- Closes the inner side of an exoskeleton's left knee drive and holds its angle sensor. The wearer may lean on it.
- Datum: knee axis; X down the thigh, Y rearward, Z outward. Angles run from X towards Y.
- Housing: a skirt of 112 mm bore ends at Z −18. M3 threads at Z −8 lie at radius 52.5, at ±70, ±115 and ±162 degrees. Screws at ±148 degrees on the same circle must stay within reach of a key. The housing's flange, with its underside at Z −8, reaches down to X 138.
- Arm: swings from 0 to 120 degrees and 2 beyond, 46 mm wide where it passes the lid's wall, and 51 mm with the guard ring's tabs, beyond radius 56.3. Its underside is at Z −27 out to radius 34, then Z −30.
- A guard ring turns with the arm: radius 56.3 to 58, Z −27.7 to −18.3.
- Sensor board: 44 mm across, 3.3 mm high with its chip, two M2 screws 32 mm apart. The chip sits 1 to 2 mm from a magnet at Z −26.5. Its lead leaves at −92 degrees.
- 150 a year.

The sensor must sit true to the axis, so the lid's wall enters the skirt by 3 mm with a gap of 0.1 mm. But the wall goes only 182 degrees round, and towards the opening only the screws hold the lid, with 0.2 mm of play. Press it towards −120 degrees while you tighten them: that leaves it 0.1 mm off, or about 0.2 mm, where the screws stop it, if the print comes out 0.3 mm under. I print it in PA12, as 150 a year won't carry a mould for a shape with posts, grooves and a side opening. A print this wide can come out 0.3 mm over, and the gap allows 0.2 mm across: where the wall binds, sand its end until it enters.

The floor's inner face is at Z −31, 1 mm below the arm. The board lies on it, which puts the chip 1.2 mm from the magnet. Its screws go into M2 inserts, 3 mm long, pressed into the two 3 mm holes.

The wall is open from −29 to 149 degrees. At the wall the arm takes less than 26 degrees to either side and overruns by 2, so it never touches the ends. Posts at −70, −115 and 162 degrees use the threads that the arm doesn't pass.

A ring of radius 25 to 33 stands 0.3 mm from the arm's hub and bears on it if someone leans on the lid. Two 4 mm holes let a key through. The lid also has an apron at the front. It follows the flange's edge down to X 80, ends 0.3 mm short of its underside, and closes the front of the gap in which the arm swings that far. From there to X 138 the gap stays open.

The part in FreeCAD (millimetres):

```python
"""Left knee disc."""

import math

import FreeCAD as App
import Part
from FreeCAD import Vector

LEFT = 1
LEAD = 0.5  # lead-in chamfer on the end of the wall
CLEAR = {2: 2.4, 3: 3.4, 4: 4.5, 5: 5.5, 6: 6.6}
M3_SEAT = 6
KNEE_RANGE = (0, 120)
DISC_R, TIP_X, TIP_R, FLANK_R = 58, 138, 45, 400
FLANGE_Z, SKIRT_Z, SKIRT_R = -8, -18, 56
DECK_R = 48
RIM_R = 52.5  # circle of the lid's screws and the key holes
COVER_ANGLE = 148
DISC_ANGLES = (70, 115, 162)
WAY_ANGLE = 92
HUB_Z = -27
LID_Z, LID_EDGE_Z, CROWN_Z, LID_ROUND, APRON_X = -31, -35, -36, 7, (8, 30, 80)
LID_WALL_R, LID_SPIGOT_Z, LID_SEAT_Z, SLOT_LEAD, KEY_HOLE = (54.2, SKIRT_R - 0.1), -15, -30, 29, 4
THRUST_R, THRUST_GAP, THRUST_OPENING = (25, 33), 0.3, 9  # a ring in the disc, open for the board's lead, that slides on the arm's hub when the wearer leans on it
GUARD_GAP = 0.3
JOINT_BOARD_D = 44
JOINT_BOARD_PCR = 16
LEAD_GROOVE = 1.2
WIRE_D = 3

ORIGIN, Z_AXIS = Vector(0, 0, 0), Vector(0, 0, 1)


def polar(radius, angle, x=0):
    return x + radius * math.cos(math.radians(angle)), radius * math.sin(math.radians(angle))


def both(spots):
    """Spots and their twins across the X axis."""
    return [(x, way * y) for x, y in spots for way in (1, -1)]


COVER_SPOTS = both([polar(RIM_R, COVER_ANGLE)])
JOINT_BOARD_SPOTS = both([(0, JOINT_BOARD_PCR)])


def arc(a, b, c):
    return Part.Arc(a, b, c).toShape()


def prism(face, z0, z1):
    """A face drawn in the XY plane, extruded from z0 to z1."""
    return face.translated(Vector(0, 0, z0)).extrude(Vector(0, 0, z1 - z0))


def disc(diameter, z0, z1, spots=((0, 0),)):
    """A list of cylinders, one at each spot."""
    return [Part.makeCylinder(diameter / 2, z1 - z0, Vector(x, y, z0)) for x, y in spots]


def sector(radius, start, end):
    a, b, c = [Vector(*polar(radius, angle)) for angle in (start, (start + end) / 2, end)]
    return Part.Face(Part.Wire([arc(a, b, c)] + Part.makePolygon([c, ORIGIN, a]).Edges))


def egg(x0, x1, r0, r1):
    """The outline of a drive: two round ends joined by crowned flanks."""
    top, tip = Vector(x0 + r0, 0, 0), Vector(x1 - r1, 0, 0)
    span = (tip - top).Length
    along = ((FLANK_R - r0) ** 2 - (FLANK_R - r1) ** 2 + span ** 2) / (2 * span)
    centre = top + Vector(along, -math.sqrt((FLANK_R - r0) ** 2 - along ** 2), 0)
    flank = [centre + (p - centre).normalize() * FLANK_R for p in (top, (top + tip) * 0.5, tip)]
    other = [Vector(p.x, -p.y, 0) for p in flank]
    return Part.Face(Part.Wire([
        arc(flank[0], Vector(x0, 0, 0), other[0]),
        arc(*other),
        arc(other[2], Vector(x1, 0, 0), flank[2]),
        arc(*flank[::-1]),
    ]))


def slot(x0, x1, width):
    """A slot along the X axis, from end to end."""
    r = width / 2
    a, b = x0 + r, x1 - r
    return Part.Face(Part.Wire([
        Part.LineSegment(Vector(a, -r, 0), Vector(b, -r, 0)).toShape(),
        arc(Vector(b, -r, 0), Vector(x1, 0, 0), Vector(b, r, 0)),
        Part.LineSegment(Vector(b, r, 0), Vector(a, r, 0)).toShape(),
        arc(Vector(a, r, 0), Vector(x0, 0, 0), Vector(a, -r, 0)),
    ]))


def disc_spots(flex):
    """The three screws that the arm never passes, if it bends toward the side flex."""
    return [polar(RIM_R, way * flex * a) for way, a in zip((-1, -1, 1), DISC_ANGLES)]


flex = LEFT
way_angle = -flex * WAY_ANGLE

first, last = KNEE_RANGE
edge, rim, (inner, outer) = DISC_R - LID_ROUND, LID_EDGE_Z + LID_ROUND, LID_WALL_R

# Revolved shell with a rounded edge and a crowned face
outline = [(0, CROWN_Z), (0, LID_Z), (inner - 2, LID_Z), (inner, LID_Z + 2), (inner, LID_SPIGOT_Z), (outer - LEAD, LID_SPIGOT_Z),
           (outer, LID_SPIGOT_Z - LEAD), (outer, rim), (DISC_R, rim)]
points = [Vector(r, 0, z) for r, z in outline]
corner = Vector(edge, 0, LID_EDGE_Z)
x, z = polar(LID_ROUND, -45, edge)
round_mid = Vector(x, 0, rim + z)
rise = LID_EDGE_Z - CROWN_Z
crown_r = (edge ** 2 + rise ** 2) / (2 * rise)
crown_mid = Vector(edge / 2, 0, CROWN_Z + crown_r - math.sqrt(crown_r ** 2 - (edge / 2) ** 2))
profile = Part.Wire(Part.makePolygon(points).Edges + [arc(points[-1], round_mid, corner), arc(corner, crown_mid, points[0])])
lid = Part.Face(profile).revolve(ORIGIN, Z_AXIS, 360)

# Opening for the arm
opening = sector(DISC_R + 2, *sorted((flex * (first - SLOT_LEAD), flex * (last + SLOT_LEAD))))
lid = lid.cut(prism(opening, LID_Z, 0)).removeSplitter()

# Apron
root, rise, end = APRON_X
for start, stop, top, clear in ((root, rise + 10, rim, outer - 1), (root, end, SKIRT_Z, DISC_R + 1.5), (rise, end, FLANGE_Z - GUARD_GAP, DISC_R + 1.5)):
    apron = prism(egg(-DISC_R - 0.5, TIP_X, DISC_R + 0.5, TIP_R), LID_Z, top)
    if top > rim:
        apron = apron.cut(prism(egg(2 - DISC_R, TIP_X - 2.5, DISC_R - 2, TIP_R - 2.5), LID_Z - 1, top + 1))
    apron = apron.cut(disc(2 * clear, LID_Z - 1, top + 1))
    apron = apron.common(Part.makeBox(stop - start, 40, top - LID_Z, Vector(start, -flex * DISC_R - 20, LID_Z)))
    lid = lid.fuse(apron).removeSplitter()

# Screw posts
lid = lid.fuse(disc(6.4, LID_Z - 1, FLANGE_Z, disc_spots(flex))).removeSplitter()
lid = lid.fuse(disc(8.6, LID_Z - 1, rim, disc_spots(flex))).removeSplitter()

# Thrust ring
thrust_z = HUB_Z - THRUST_GAP
ring = prism(sector(THRUST_R[1], way_angle + THRUST_OPENING, way_angle + 360 - THRUST_OPENING), LID_Z, thrust_z)
ring = ring.cut(disc(2 * THRUST_R[0], LID_Z - 1, thrust_z + 1))
lid = lid.fuse(ring).removeSplitter()

# keeps the board's lead off the arm
groove = prism(slot(JOINT_BOARD_D / 2, DECK_R, WIRE_D + 0.2), LID_Z - LEAD_GROOVE, LID_Z)
lid = lid.cut(groove.rotated(ORIGIN, Z_AXIS, way_angle))

# Screw holes with their seats, key holes and the board's screw holes
lid = lid.cut(disc(M3_SEAT, CROWN_Z, LID_SEAT_Z, disc_spots(flex)))
lid = lid.cut(disc(CLEAR[3], CROWN_Z, FLANGE_Z, disc_spots(flex)))
lid = lid.cut(disc(KEY_HOLE, CROWN_Z, FLANGE_Z, COVER_SPOTS))
lid = lid.cut([hole.rotated(ORIGIN, Z_AXIS, way_angle) for hole in disc(3, LID_Z - 3.5, LID_Z, JOINT_BOARD_SPOTS)])

result = lid.removeSplitter()
Part.show(result)
```
